- Holds the stator, rear bearing and brake of a robot joint's motor, and leads their heat to the housing.
- Datum: the flange face toward the gear; z runs to the rear.
- Clamped between a bearing plate at 0 and a housing shoulder at 4 mm, in a 110 mm bore: twelve M4 screws on a 102 mm circle from 15°, 3 mm pin at 180°. Two M2.5 screws from the plate at 90° and 270°. The plate centres the carrier by a spigot in its front bore, 84.87 mm across and 2.5 mm long.
- Stator: 85 mm steel core from 12 to 38 mm, windings to 44 mm.
- Bearing: 47 mm outside, 45.5 to 52.5 mm, pushed forward by a 130 N wave spring 2 mm high.
- Brake at 54.5 mm, centred in its 50 mm bore, which is 1.8 mm deep; its hub, 37.8 mm across, runs forward to the bearing; three M3 on a 60 mm circle from 30°.
- Encoder cup: 86 mm bore from 49.5 to 54.5 mm; three M3 on the same circle from 90°; 2.5 mm radial pin at 180°.
- Behind the flange, the housing opens to 92.4 mm. Motor wires leave to the rear at radius 37, 240°.
- 2.7 N m motor torque; up to 60 K warming.
- 800 a year.

Heat and concentric seats decide this piece. I turn it from 6061-T6, which conducts well, and drill it afterwards.

The stator is shrunk into a bore 0.09 mm smaller than its core. Aluminium outgrows steel by about 0.056 mm on 85 mm when both warm by 60 K, so the fit stays tight. At 20 °C it strains the wall by at most 0.09 / 85, about 73 MPa, which 6061-T6 bears easily. A 1 mm step stops the core at 38 mm. The wall round it is 2.5 mm, for an outside of 90 mm.

The rear floor is 9 mm thick. It holds the bearing with 0.03 mm of play, so the ring can float on its spring, and a thin lip backs the spring. The lip's outside also centres the brake. Six M3 threads serve brake and encoder cup on one circle, and a 7.5 mm hole lets the motor wires out.

CAD program (FreeCAD, mm):

```python
"""Large motor carrier. z = 0 is the output face of the joint's housing; the brief's datum, the flange face toward the gear, lies at z = 36.5."""

import math
import FreeCAD as App
import Part
from FreeCAD import Vector

SLIP = 0.04
SHRINK_FIT = 0.09  # of a stator, which is still tight when it and its carrier are both 60 K warmer
WIDE_SLIP = 0.1  # play of the motor's flanges in a housing and of the encoder cup on the motor, which leaves the centring to the gear
SLIDE = 0.03  # play of the turned seats in which a bearing's outer ring floats
LEAD = 0.5  # lead-in chamfer
BEARING_WIDTH = 7
MOTOR_FLOOR = 9
PLATE_SCREW_ANGLES = (90, 270)
CUP_WALL = 2
CUP_PILOT = 5
CUP_PIN = (2.5, 6)
CUP_PIN_ANGLE = 180
BRAKE_ANGLES = (30, 150, 270)
CUP_ANGLES = (90, 210, 330)
MOTOR_LEAD_ANGLE = 240
SPRING_ROOM = 2
SPRING_WALL = 3.4
CLEARANCE = {2: 2.4, 2.5: 2.9, 3: 3.4, 4: 4.5, 5: 5.5, 8: 9}

# hat-type strain wave gear with crossed roller bearing
gear_d = 110
z_bearing = 10.5
bearing_width = 20
hat_thick = 3
gear_screw = (4, 40)
gear_screw_r = 51
gear_count = 12

# motor, shaft and tube
stator_d = 85
motor_length = 38
end_turns = 6
carrier_wall = 2.5
carrier_flange = 4
ball_bearing = (35, 47)
plate_screw = (2.5, 6)

# brake, encoder cup, boards and leads
spacer_r = 30
motor_lead_r = 37
motor_lead_hole = 7.5

# stations along the axis
gear_r = gear_d / 2
carrier_r = stator_d / 2 + carrier_wall
cup_bore_r = carrier_r - CUP_WALL
z_hat = z_bearing + bearing_width
z_plate = z_hat + hat_thick
z_carrier = z_plate + hat_thick
z_seat = z_carrier + carrier_flange
z_front_bearing = z_plate + 1
z_motor = z_front_bearing + BEARING_WIDTH + 1
z_stack = (z_motor + end_turns, z_motor + motor_length - end_turns)
z_rear_bearing = z_motor + motor_length + 1.5
z_brake = z_rear_bearing + MOTOR_FLOOR
z_cup = z_brake - CUP_PILOT
z_cup_pin = z_cup + CUP_PILOT / 2


def chamfered(points):
    """Outline points (r, z); a third number breaks that corner by so much."""
    out = []
    for k, p in enumerate(points):
        if len(p) == 2:
            out.append(p)
            continue
        for q in (points[k - 1], points[(k + 1) % len(points)]):
            share = p[2] / math.dist(p[:2], q[:2])
            out.append((p[0] + (q[0] - p[0]) * share, p[1] + (q[1] - p[1]) * share))
    return out


def turn(points):
    """Revolves an outline (r, z) about the z axis."""
    outline = [Vector(r, 0, z) for r, z in chamfered(points)]
    face = Part.Face(Part.makePolygon(outline + outline[:1]))
    return face.revolve(Vector(0, 0, 0), Vector(0, 0, 1), 360)


def around(r, angle, z=0):
    return Vector(r * math.cos(math.radians(angle)), r * math.sin(math.radians(angle)), z)


def spaced(count):
    """Even angles that leave 0 degrees free for a pin."""
    return [(k + 0.5) * 360 / count for k in range(count)]


def axial(r, angles, z, d, thick):
    """Through holes on a circle, in a wall that begins at z."""
    return [Part.makeCylinder(d / 2, thick + 2, around(r, a, z - 1)) for a in angles]


def motor_carrier_outline():
    stator, seat, rim = (stator_d - SHRINK_FIT) / 2, (ball_bearing[1] + SLIDE) / 2, gear_r - WIDE_SLIP / 2
    lip, pilot, cup = z_rear_bearing + BEARING_WIDTH + SPRING_ROOM, (ball_bearing[1] + 3 - SLIP) / 2, cup_bore_r - WIDE_SLIP / 2
    return [(stator, z_carrier, LEAD), (rim, z_carrier, LEAD), (rim, z_seat, LEAD), (carrier_r, z_seat), (carrier_r, z_cup, 0.3), (cup, z_cup), (cup, z_brake, LEAD),
            (pilot, z_brake), (pilot, z_brake + 1.5, 0.3), (seat - SPRING_WALL, z_brake + 1.5, 0.3), (seat - SPRING_WALL, lip), (seat, lip),
            (seat, z_rear_bearing, LEAD), (stator - 1, z_rear_bearing), (stator - 1, z_stack[1]), (stator, z_stack[1])]


def cup_pin_hole():
    """Blind reamed hole, from the cup's bore toward the axis."""
    r, drill_r = CUP_PIN[0] / 2, (CUP_PIN[0] - 0.1) / 2
    depth = CUP_PIN[1] - CUP_WALL
    drill_depth = depth + 0.5
    tool = turn([(0, 0.3), (r, 0.3), (r, -depth), (drill_r, -depth), (drill_r, -drill_depth), (0, -drill_depth - 0.6 * drill_r)])
    outward = App.Rotation(Vector(0, 0, 1), around(1, CUP_PIN_ANGLE))
    place = App.Placement(around(cup_bore_r, CUP_PIN_ANGLE, z_cup_pin), outward)
    return tool.transformed(place.toMatrix())


def motor_carrier_holes():
    return [*axial(gear_screw_r, spaced(gear_count), z_carrier, CLEARANCE[gear_screw[0]], carrier_flange),
            *axial(gear_screw_r, [180], z_carrier, 3.1, carrier_flange),
            *axial(gear_screw_r, PLATE_SCREW_ANGLES, z_carrier, plate_screw[0], carrier_flange),
            *axial(spacer_r, BRAKE_ANGLES + CUP_ANGLES, z_rear_bearing, 3, MOTOR_FLOOR),
            *axial(motor_lead_r, [MOTOR_LEAD_ANGLE], z_rear_bearing, motor_lead_hole, MOTOR_FLOOR),
            cup_pin_hole()]


part = turn(motor_carrier_outline())
result = part.cut(motor_carrier_holes())
Part.show(result)
```
